The body of a 7 kg outdoor robotic mower carries everything else; 4,000 a year. From the ground under the rear axle, x forward: two 32 mm gearmotors lie on the axle at height 62, flanges 99 mm out, three screws on a 49 mm circle. A 38 × 132 × 70 battery stands above, base at 81, strapped at 153; a 114 × 148 circuit board lies at 162. The floor is at 111. Through it pass a 71 mm blade-motor sleeve at x 141, three screws on a 90 mm circle, and a 9.9 mm adjusting screw at x 95. A 15 mm pin at height 129 in the nose carries a beam that rolls 6° each way and must stop there; a rubber boot, stretched over a 32 mm neck round the pin, covers the joint. A lid closes the top at 164 on a 3.5 × 5 sponge cord, with eight screws from below; a guard screws under the floor. A breather snaps from below into an 8 mm hole at x −38, 30 mm left of the middle. Wheels are 124 mm across. People carry it one-handed from either side.

Everything bolts to this piece and it must also keep water out, so one injection moulding in PA6-GF30 with 3.5 mm walls replaces a frame and a housing. The floor drops into a trough that holds the gearmotors and, on ribs, the battery. The motor pads face outward and are formed by side slides.

A collar stiffens the floor round the sleeve, and a boss 15 mm high guides the adjusting screw. The nose boss is bored 14.92 mm for a light press on the pin; two dogs round it stop the beam at 6°.

Lid screws run up inside hollow towers that end at 172 mm, above the seam, each with a seat for an O-ring. The cord's groove is slightly narrower than the cord, which stays in by itself. The rim runs on into two handles, channels 15 mm deep and about 14 mm wide, open below so that the walls stay thin. At 69 N mid-span they see about 5 MPa.

CAD program (build123d, mm):

```python
"""Tub."""

import functools
import math
from build123d import *

WALL = 3.5
SKIN = 2.5
DRAFT, RIB_DRAFT = 1.0, 0.6  # degrees
SLOPE, RIB_SLOPE = math.tan(math.radians(DRAFT)), math.tan(math.radians(RIB_DRAFT))
PILOT = {2.9: 2.4, 3.5: 2.8, 4.2: 3.4}  # cored holes for thread-forming screws
WHEEL_R = 62
BODY_PLAN = [(272, 28, 30), (255, 103, 9), (222, 103, 9), (216, 66, 8), (120, 68, 12), (81, 119, 12), (-60, 116, 12), (-68, 0, 400)]
RAIL_PLAN = BODY_PLAN[:2] + [(222, 103, 60), (81, 119, 60)] + BODY_PLAN[6:]
GRIP_HOLE = [(219.7, 89, 3), (93, 103.5, 2), (120, 68, 12), (216, 66, 8)]
FLANK_EDGE, FLANK_LEAN = 5, 8
SEAM_Z = 163.5
BAND_Z = 148.5
FLOOR_Z = 111
WALL_INSET = 5.3
GASKET_W = 3.5
GASKET_INSET = 2.8
GASKET_Z = 158
ARCH_X, ARCH_R = 5, 71
SHELF_Z = WHEEL_R + ARCH_R
TROUGH_REAR, TROUGH_FRONT, TROUGH_Y, TROUGH_Z = -21.3, 48, 90, 33
PAD_Y = 99
GEAR_D = 32
FLANGE_PCD = 49
TOWER_Z = 172
TOWER_BORE = 9
TOWER_HOLE = 5
LID_SCREWS = [(-42, 94), (68, 90), (196, 47), (239, 78)]
GUARD_SCREWS, BREATHER, BREATHER_D = [(84, 62), (226, 18)], (-38, 30), 8
FRONT_RIB_X, FLOOR_RIB_Y, NECK_RIB_Y, CRADLE_Y, CRADLE_H = 211, 24, 14, 48, 28
TOWER_SEAL = (7.4, 1.25)
BLADE_X = 141
GUIDE_SEAL = (75, 3.3)
GUIDE_PCD = 90
WELL_D, WELL_Z, WELL_WALL = 71.1, 126, 3
LEAD_OFFSET = 46
LEAD_JOURNAL = 9.9
LEAD_X = BLADE_X - LEAD_OFFSET
PIVOT_Z = 129
NECK_D = 32
PIN_D = 15
PIN_X = (258, 320)
BEAM_ROLL = 6
NECK_SPLIT = 280
NECK_THRUST = 282
DOG_L = 4.5
PACK_X, PACK_Z, PACK_SIZE = 10, 81, (38, 132, 70)  # 7S2P of 18650 cells
STRAP_X = (-35, 63)
STRAP_Z = 153
BOARD_Z = 162
BOARD_SCREWS = [(-39, 68), (63, 68), (63, 22)]
FOOT = (Align.CENTER, Align.CENTER, Align.MIN)
SIDES = (1, -1)


def pairs(spots):
    """Each spot on the left, and its twin on the right."""
    return [(x, side * y) for x, y in spots for side in SIDES]


def ring_of(x, pcd, count, start=0):
    turns = [math.radians(start + 360 * k / count) for k in range(count)]
    return [(x + pcd / 2 * math.cos(t), pcd / 2 * math.sin(t)) for t in turns]


def whole(half):
    """All corners of a symmetric plan, anticlockwise."""
    return half + [(x, -y, r) for x, y, r in reversed(half) if y]


def outline(corners, z=0, inset=0, deepest=0, lean=0):
    """Straights and corner radii at height z, moved in by inset; lean moves the tub's two flanks in further."""
    points = [Vector(x, y, z) for x, y, _ in corners]
    ways = [(b - a).normalized() for a, b in zip(points, points[1:] + points[:1])]
    moves = [inset + lean * (k in (FLANK_EDGE, len(corners) - 2 - FLANK_EDGE)) for k in range(len(corners))]
    arcs = []
    for k, (point, corner) in enumerate(zip(points, corners)):
        before, after = ways[k - 1], ways[k]
        sine = before.cross(after).Z
        hand = math.copysign(1, sine)
        radius = max(corner[2], deepest + 1) - inset if hand > 0 else corner[2] + inset
        centre = point + (after * (moves[k - 1] + hand * radius) - before * (moves[k] + hand * radius)) / sine
        a, b = (Vector(w.Y, -w.X) * hand for w in (before, after))
        arcs.append([centre + w * radius for w in (a, (a + b).normalized(), b)])
    edges = []
    for arc, following in zip(arcs, arcs[1:] + arcs[:1]):
        edges += [Edge.make_three_point_arc(*arc), Edge.make_line(arc[2], following[0])]
    return Wire(edges)


def stack(corners, *levels):
    """A drafted body lofted through levels of a plan: (z, inset) or (z, inset, lean)."""
    deepest = max(level[1] for level in levels)
    return Solid.make_loft([outline(corners, z, inset, deepest, *lean) for z, inset, *lean in levels], ruled=True)


def drafted(corners, wide_z, narrow_z, inset=0, slope=SLOPE):
    """A plan that narrows by its draft from one height to another."""
    return stack(corners, (wide_z, inset), (narrow_z, inset + abs(narrow_z - wide_z) * slope))


def peg(d, root_z, tip_z, slope=RIB_SLOPE):
    """A boss or core pin, d across at its tip."""
    height = abs(tip_z - root_z)
    seat = Plane((0, 0, root_z), x_dir=(1, 0, 0), z_dir=(0, 0, tip_z - root_z))
    return Solid.make_cone(d / 2 + height * slope, d / 2, height, seat) if slope else Solid.make_cylinder(d / 2, height, seat)


def bore(d, mouth_z, end_z, lead=0.5, slope=0):
    """A hole with a lead-in chamfer at its mouth; a long cored one narrows by its slope."""
    way, end_r = math.copysign(1, end_z - mouth_z), d / 2 - abs(end_z - mouth_z) * slope
    section = [(0, mouth_z - way), (d / 2 + lead, mouth_z - way), (d / 2 + lead, mouth_z), (d / 2, mouth_z + way * lead), (end_r, end_z), (0, end_z)]
    return Solid.revolve(Face(Wire.make_polygon([(r, 0, z) for r, z in section])), 360, Axis.Z)


def rib(x0, x1, y0, y1, root_z, tip_z):
    """A drafted rib or core blade, given at its tip."""
    grow = abs(tip_z - root_z) * RIB_SLOPE
    rims = [Wire.make_polygon([(x0 - g, y0 - g, z), (x1 + g, y0 - g, z), (x1 + g, y1 + g, z), (x0 - g, y1 + g, z)]) for g, z in ((grow, root_z), (0, tip_z))]
    return Solid.make_loft(rims, ruled=True)


def sector(radius, angle, z0, z1):
    """A wedge about z, centred on x."""
    wedge = Solid.make_cylinder(radius, z1 - z0, Plane((0, 0, z0)), angle)
    return wedge.rotate(Axis.Z, -angle / 2)


def axle_frame(side, y=0):
    """z runs outward along the rear axle, x forward."""
    return Location(Plane((0, side * y, WHEEL_R), x_dir=(1, 0, 0), z_dir=(0, side, 0)))


PIVOT = Location(Plane((0, 0, PIVOT_Z), x_dir=(0, 1, 0), z_dir=(1, 0, 0)))  # z runs forward along the beam's pin


def wheel_arch(wall=0):
    """The room over the rear wheels; it opens outward for the side cores."""
    rims = []
    for y, radius in ((-130, ARCH_R + 1.5), (0, ARCH_R), (130, ARCH_R + 1.5)):
        r = radius + wall
        crown, nose = Vector(ARCH_X, y, WHEEL_R + r), Vector(ARCH_X + r, y, WHEEL_R)
        corners = [crown, (-100, y, WHEEL_R + r), (-100, y, 0), (ARCH_X + r, y, 0), nose]
        arc = Edge.make_three_point_arc(nose, (ARCH_X + r * math.sqrt(0.5), y, WHEEL_R + r * math.sqrt(0.5)), crown)
        rims.append(Wire([*(Edge.make_line(a, b) for a, b in zip(corners, corners[1:])), arc]))
    return Solid.make_loft(rims, ruled=True)


@functools.cache
def tub_body(wall=0):
    """The tub's outer form, or with a wall the room in it."""
    top, floor = SEAM_Z + 2 * wall, FLOOR_Z + wall
    inset = lambda z: WALL_INSET + wall + (SEAM_Z - z) * SLOPE
    shelf = SHELF_Z + 8
    lean = (shelf - TROUGH_Z) * RIB_SLOPE
    with BuildPart() as trough:
        with BuildSketch(Plane.XZ) as side:
            rear, knee = TROUGH_REAR + wall, shelf - 15 + wall / 3
            Polygon((rear - 12, shelf), (rear + 0.15, knee), (rear + lean, TROUGH_Z + wall), (TROUGH_FRONT - wall - 5, TROUGH_Z + wall), (TROUGH_FRONT - wall, shelf), align=None)
            fillet(side.vertices().sort_by_distance((rear, knee))[0], 12 + wall)
            fillet(side.vertices().group_by(Axis.Y)[0].sort_by(Axis.X)[-1], 14 - wall)
            fillet(side.vertices().group_by(Axis.Y)[0].sort_by(Axis.X)[0], 10 - wall)
        extrude(amount=TROUGH_Y + 5, both=True)
        with BuildSketch(Plane.YZ):
            half = TROUGH_Y - wall
            Polygon((-half, shelf + 1), (-half + lean, TROUGH_Z - 1), (half - lean, TROUGH_Z - 1), (half, shelf + 1), align=None)
        extrude(amount=60, both=True, mode=Mode.INTERSECT)
    with BuildPart() as body:
        add(stack(whole(BODY_PLAN), (top, inset(top)), (BAND_Z, inset(BAND_Z)), (floor, inset(floor), FLANK_LEAN * (BAND_Z - floor) / (BAND_Z - FLOOR_Z))))
        add(wheel_arch(wall), mode=Mode.SUBTRACT)
        add(trough.part)
    return body.part


def neck_notch():
    """The gap in the rim's skirt over the neck; it widens forward for the front core."""
    rims = [Wire.make_polygon([(x, -y, 100), (x, y, 100), (x, y, top), (x, -y, top)]) for x, y, top in ((264.7, NECK_D / 2 + 2.5, GASKET_Z - SKIN - 0.1), (330, NECK_D / 2 + 4, GASKET_Z - SKIN + 1))]
    return Solid.make_loft(rims, ruled=True)


def tub_band():
    """The rim that runs on as two carrying handles, cored out from below."""
    holes = [GRIP_HOLE, [(x, -y, r) for x, y, r in reversed(GRIP_HOLE)]]
    with BuildPart() as channel:
        add(drafted(whole(RAIL_PLAN), BAND_Z - 1, SEAM_Z - WALL, SKIN, RIB_SLOPE))
        add([drafted(hole, SEAM_Z, BAND_Z - 2, -SKIN - 0.2, RIB_SLOPE) for hole in holes], mode=Mode.SUBTRACT)
        add(drafted(whole(BODY_PLAN), SEAM_Z, GASKET_Z - SKIN, -1.3), mode=Mode.SUBTRACT)  # floor of the gasket's groove
    with BuildPart() as band:
        add(drafted(whole(RAIL_PLAN), SEAM_Z, BAND_Z))
        add([drafted(hole, BAND_Z - 1, SEAM_Z + 1, -0.3) for hole in holes], mode=Mode.SUBTRACT)
        add(channel.part, mode=Mode.SUBTRACT)
        add(neck_notch(), mode=Mode.SUBTRACT)
    return band.part


def gasket_groove():
    """A little narrower than the cord, which stays in it by itself."""
    plan, half = whole(BODY_PLAN), GASKET_W / 2 - 0.1
    with BuildPart() as channel:
        add(drafted(plan, SEAM_Z + 1, GASKET_Z, GASKET_INSET - half))
        add(drafted(plan, GASKET_Z - 1, SEAM_Z + 2, GASKET_INSET + half - 0.1), mode=Mode.SUBTRACT)
    return channel.part


def posts():
    """The board's and the strap's posts: place, height, and depth of the screw's hole."""
    return [(spot, BOARD_Z, 9) for spot in pairs(BOARD_SCREWS)] + [((x, 0), STRAP_Z, 9) for x in STRAP_X]


def tub_fittings():
    """Towers, posts, ribs and the cutter's well: all that stands in the tub."""
    pack_rear, pack_front, pack_end = PACK_X - PACK_SIZE[0] / 2 - 0.5, PACK_X + PACK_SIZE[0] / 2 + 0.5, PACK_SIZE[1] / 2 + 0.5
    with BuildPart() as fittings:
        with Locations(*pairs(LID_SCREWS)):
            add(peg(TOWER_BORE + 4.4, FLOOR_Z, TOWER_Z))
        add([Pos(spot) * peg(7.5, FLOOR_Z, top) for spot, top, _ in posts()])
        with Locations(*pairs(GUARD_SCREWS), *ring_of(BLADE_X, GUIDE_PCD, 3)):
            add(peg(8, FLOOR_Z, FLOOR_Z + 13.5))
        with Locations((BLADE_X, 0)):
            add([peg(WELL_D + 2 * WELL_WALL, FLOOR_Z, WELL_Z), peg(GUIDE_SEAL[0] + 2 * SKIN, FLOOR_Z, FLOOR_Z + GUIDE_SEAL[1] + SKIN)])
        with Locations((LEAD_X, 0)):
            add(peg(16, FLOOR_Z, WELL_Z))
        cradle = [rib(TROUGH_REAR, TROUGH_FRONT, -1, 1, TROUGH_Z, PACK_Z), rib(TROUGH_REAR, pack_rear, -0.6, 0.6, PACK_Z - 1, PACK_Z + CRADLE_H)]
        for side in SIDES:
            y, end = side * CRADLE_Y, side * (pack_end + 0.6)
            cradle += [rib(GEAR_D / 2 + 1.5, TROUGH_FRONT, y - 1, y + 1, TROUGH_Z, PACK_Z), rib(pack_front, TROUGH_FRONT, y - 0.6, y + 0.6, PACK_Z - 1, PACK_Z + CRADLE_H)]
            cradle.append(rib(GEAR_D / 2 + 1.5, TROUGH_FRONT, end - 0.6, end + 0.6, TROUGH_Z, PACK_Z + CRADLE_H))
        add(cradle)
        cross_ribs = [rib(x - 0.9, x + 0.9, -100, 100, FLOOR_Z, FLOOR_Z + 12) for x in (LEAD_X, BLADE_X, FRONT_RIB_X)]
        long_ribs = [rib(70, FRONT_RIB_X, y - 0.9, y + 0.9, FLOOR_Z, FLOOR_Z + 11) for y in (-FLOOR_RIB_Y, FLOOR_RIB_Y)]
        add(cross_ribs + long_ribs + [rib(238, 270, y - 0.9, y + 0.9, FLOOR_Z, PIVOT_Z + 16) for y in (-NECK_RIB_Y, NECK_RIB_Y)])
        with BuildPart(mode=Mode.INTERSECT):
            add(tub_body(WALL / 2))
            with Locations((100, 0, SEAM_Z)):
                Box(400, 300, 30, align=FOOT)
    return fittings.part


def motor_pad():
    """The seat of a gearmotor's flange, along z from the tub's middle."""
    with BuildPart() as pad:
        add(peg(GEAR_D + 6.8, TROUGH_Y - 2, PAD_Y))
        with PolarLocations(FLANGE_PCD / 2, 3):
            add(peg(9, TROUGH_Y - 2, PAD_Y))
            add(rib(-6, 0, -1.5, 1.5, TROUGH_Y - 2, PAD_Y - 1))
    return pad.part


def motor_bores():
    with BuildPart() as bores:
        add(peg(GEAR_D + 0.2, PAD_Y, TROUGH_Y - 6))
        add(bore(GEAR_D + 2.4, PAD_Y, PAD_Y - 2.1, 0.3))
        with PolarLocations(FLANGE_PCD / 2, 3):
            add(bore(PILOT[4.2], PAD_Y, PAD_Y - 11))
    return bores.part


def tub_neck():
    """The pin's boss, and round it the boot's seat with two dogs that stop the beam."""
    root = BODY_PLAN[0][0] - WALL_INSET - 2
    with BuildPart() as neck:
        add(peg(NECK_D, root, NECK_SPLIT + DOG_L))
        add(peg(NECK_D - 2 * SKIN, NECK_SPLIT + DOG_L + 1, root), mode=Mode.SUBTRACT)
        with Locations(Rot(Z=90), Rot(Z=-90)):
            add(sector(NECK_D, 90 + BEAM_ROLL, NECK_SPLIT, NECK_SPLIT + DOG_L + 1), mode=Mode.SUBTRACT)
        add(peg(PIN_D + 6.5, root, NECK_THRUST))
    return neck.part


with BuildPart() as tub:
    add(tub_band())
    add(tub_body())
    add(drafted(whole(BODY_PLAN), SEAM_Z - 1, SEAM_Z + 4, WALL_INSET + 0.6))  # dam inside the gasket
    add([tub_body(WALL), gasket_groove()], mode=Mode.SUBTRACT)
    add(tub_fittings())
    with Locations(*[axle_frame(side) for side in SIDES]):
        add(motor_pad())
        add(motor_bores(), mode=Mode.SUBTRACT)
    with Locations(PIVOT):
        add(tub_neck())
        add(bore(PIN_D - 0.08, NECK_THRUST, PIN_X[0]), mode=Mode.SUBTRACT)
    with Locations(*pairs(LID_SCREWS)):
        add([peg(TOWER_BORE, FLOOR_Z - 1, TOWER_Z - WALL), peg(TOWER_HOLE, FLOOR_Z, TOWER_Z + 1, 0)], mode=Mode.SUBTRACT)
        add(peg(TOWER_SEAL[0], TOWER_Z + 1, TOWER_Z - TOWER_SEAL[1]), mode=Mode.SUBTRACT)
    add([Pos(spot) * core for spot, top, deep in posts() for core in (peg(3.6, FLOOR_Z - 1, top - deep - SKIN), bore(PILOT[3.5], top, top - deep))], mode=Mode.SUBTRACT)
    with Locations(BREATHER):
        add(peg(BREATHER_D, SHELF_Z - 1, SHELF_Z + 5, 0), mode=Mode.SUBTRACT)
    with Locations(*pairs(GUARD_SCREWS), *ring_of(BLADE_X, GUIDE_PCD, 3)):
        add(bore(PILOT[4.2], FLOOR_Z, FLOOR_Z + 11), mode=Mode.SUBTRACT)
    with Locations((BLADE_X, 0)):
        add([peg(WELL_D, FLOOR_Z - 1, WELL_Z + 1), bore(GUIDE_SEAL[0], FLOOR_Z, FLOOR_Z + GUIDE_SEAL[1], 0.3)], mode=Mode.SUBTRACT)
    with Locations((LEAD_X, 0)):
        add(bore(LEAD_JOURNAL + 0.2, FLOOR_Z, WELL_Z + 1), mode=Mode.SUBTRACT)

result = tub.part
```
